- The plate that carries a welding robot's type, serial number and electrical ratings; it must stay on and readable for the robot's life.
- It sits on the painted side wall of the cast base, on a flat field 90 mm wide and 60 mm high.
- Measured from the middle of that field, the wall has four M3 threads at ±32 mm across and ±17.5 mm up and down.
- Button-head M3 × 6 screws, heads 5.7 mm across.
- No load beyond wiping and the odd knock. Welding fume, some spatter, cleaning cloths.
- 800 a year.

Nothing loads this piece, so it only has to lie flat, resist fume and keep its screws and its lettering. I cut it by laser from 1 mm 5052 aluminium, tumble it and anodise it 10 µm thick. Bare steel would rust at its cut edges. None of these steps puts a word on it, and a blank plate would tell nobody what the robot is. So between tumbling and anodising, a laser engraves three lines: the type, FD-V6L; the serial number; and the ratings, 200 V three-phase and 5900 W. The letters are 3 mm high and 0.2 mm deep, so that no cloth wipes them off, and 0.8 mm of metal stays under them. The lines keep 5 mm clear of the screw heads above and below. The program draws number 0001; each plate gets its own.

The outline is 74 × 45 mm. That puts every hole 5 mm from two edges, so a 5.7 mm head stays 2.1 mm inside the rim, and the plate still leaves 8 mm of the field free at each side. The holes are 3.4 mm, which forgives small errors in the wall's threads. Corners are rounded by 2 mm so that they don't catch a cloth. With a 1 mm plate, the 6 mm screws keep 5 mm in the iron.

The part in build123d (millimetres):

```python
"""Rating plate."""

import math
from typing import NamedTuple
from build123d import *

def top(z, x=0, y=0):
    return Plane((x, y, z), (1, 0, 0), (0, 0, 1))


def near(y, x=0, z=0):
    return Plane((x, y, z), (1, 0, 0), (0, -1, 0))


def grid(xs, ys):
    return [(x, y) for k, x in enumerate(xs) for y in (ys[::-1] if k % 2 else ys)]


def rect(x0, x1, y0, y1, r=0):
    return [(x0, y0, r), (x1, y0, r), (x1, y1, r), (x0, y1, r)]


THREAD = {3: (0.5, 2.5, 3.4, 5.5, 2.5), 4: (0.7, 3.3, 4.5, 7, 3), 5: (0.8, 4.2, 5.5, 8.5, 4), 6: (1, 5, 6.6, 10, 5), 8: (1.25, 6.8, 9, 13, 6),
          10: (1.5, 8.5, 11, 16, 8), 12: (1.75, 10.2, 13.5, 18, 10), 14: (2, 12, 15.5, 21, 12), 16: (2, 14, 18, 24, 14)}


class Bolts(NamedTuple):
    """A set of screws. The plane is the tapped piece's face and looks toward the heads, which lie one grip above it."""
    size: int
    length: float
    grip: float
    points: list
    plane: Plane = Plane.XY
    through: float = 0  # thickness of a wall that is tapped right through

    def on(self, plane):
        return self._replace(plane=plane)

    @property
    def thread_depth(self):
        return self.through or self.length - self.grip + 2 * THREAD[self.size][0]

    @property
    def drill_depth(self):
        return self.through or self.thread_depth + 2 * THREAD[self.size][0]


DRAFT = 1.5
STOCK = 3
BOX_Y = 116
RATING_PLATE, RATING_T = rect(-37, 37, -22.5, 22.5, 2), 1
RATING_BOLTS = Bolts(3, 6, RATING_T, grid((-32, 32), (-17.5, 17.5)), Plane(near(-BOX_Y - 3, -252, -STOCK).location * Rot(-DRAFT, 0, 0) * Pos(0, 98)))
SERIAL = "0001"  # each plate gets its own
LETTERING = [(8, "TYPE FD-V6L"), (0, f"SERIAL {SERIAL}"), (-8, "200 V 3 PH 5900 W")]  # height of each line's middle, and its text
LETTER_H, LETTER_W, LETTER_PITCH, LETTER_LINE, LETTER_DEPTH = 3, 2, 2.8, 0.4, 0.2
# Each letter's strokes run through nine points, numbered like a keypad's: 1 at the lower left, 9 at the upper right
LETTERS = {" ": "", "-": "46", "0": "17931", "1": "482", "2": "796413", "3": "7931 56", "4": "746 93", "5": "974631", "6": "971364", "7": "792", "8": "17931 46", "9": "139746",
           "A": "1793 46", "D": "178621", "E": "9713 45", "F": "971 45", "H": "71 93 46", "I": "82", "L": "713", "P": "17964", "R": "17964 53", "S": "974631",
           "T": "79 82", "V": "729", "W": "71539", "Y": "759 52"}
CUT = Mode.SUBTRACT


def outline(corners):
    """A face in XY through corners (x, y) or (x, y, radius)."""
    points, arcs = [Vector(*c[:2]) for c in corners], []
    for k, corner in enumerate(corners):
        p, r = points[k], corner[2] if len(corner) > 2 else 0
        a, b = (points[k - 1] - p).normalized(), (points[(k + 1) % len(points)] - p).normalized()
        half = math.radians(a.get_angle(b)) / 2
        arcs.append((p + a * (r / math.tan(half)), p + (a + b).normalized() * (r / math.sin(half) - r), p + b * (r / math.tan(half))) if r else (p,))
    edges = []
    for before, arc in zip(arcs[-1:] + arcs, arcs):
        if (arc[0] - before[-1]).length > 1e-6:
            edges.append(Edge.make_line(before[-1], arc[0]))
        if len(arc) == 3:
            edges.append(Edge.make_three_point_arc(*arc))
    face = Face(Wire(edges))
    return face if face.normal_at().Z > 0 else -face


def rods(plane, points, d, start, end):
    return [Solid.make_cylinder(d / 2, end - start, Plane(plane.from_local_coords((x, y, start)), plane.x_dir, plane.z_dir)) for x, y in points]


def clear(b, counterbore=0, depth=0):
    add(rods(b.plane, b.points, THREAD[b.size][2], 0, b.grip), mode=CUT)
    if counterbore:
        add(rods(b.plane, b.points, counterbore, b.grip, b.grip + depth), mode=CUT)


def plate(plane, corners, thickness, *sets):
    with BuildPart() as part:
        extrude(plane * outline(corners), thickness)
        for b in sets:
            clear(b)
    return part.part


def engrave(z, lines):
    """Cuts centred lines of lettering into the face at this height."""
    strokes, w = [], LETTER_LINE
    for y, text in lines:
        for k, letter in enumerate(text):
            x = (k - (len(text) - 1) / 2) * LETTER_PITCH
            for path in LETTERS[letter].split():
                points = [Vector(x + (n % 3 - 1) * (LETTER_W - w) / 2, y + (n // 3 - 1) * (LETTER_H - w) / 2, z - LETTER_DEPTH) for n in (int(c) - 1 for c in path)]
                for a, b in zip(points, points[1:]):
                    face = Plane(a, (b - a).normalized(), (0, 0, 1)) * outline(rect(-w / 2, (b - a).length + w / 2, -w / 2, w / 2))
                    strokes.append(Solid.extrude(face, (0, 0, 2 * LETTER_DEPTH)))
    add(strokes, mode=CUT)


def make_rating_plate():
    with BuildPart() as part:
        add(plate(top(0), RATING_PLATE, RATING_T, RATING_BOLTS.on(top(0))))
        engrave(RATING_T, LETTERING)
    return part.part


result = make_rating_plate()
```
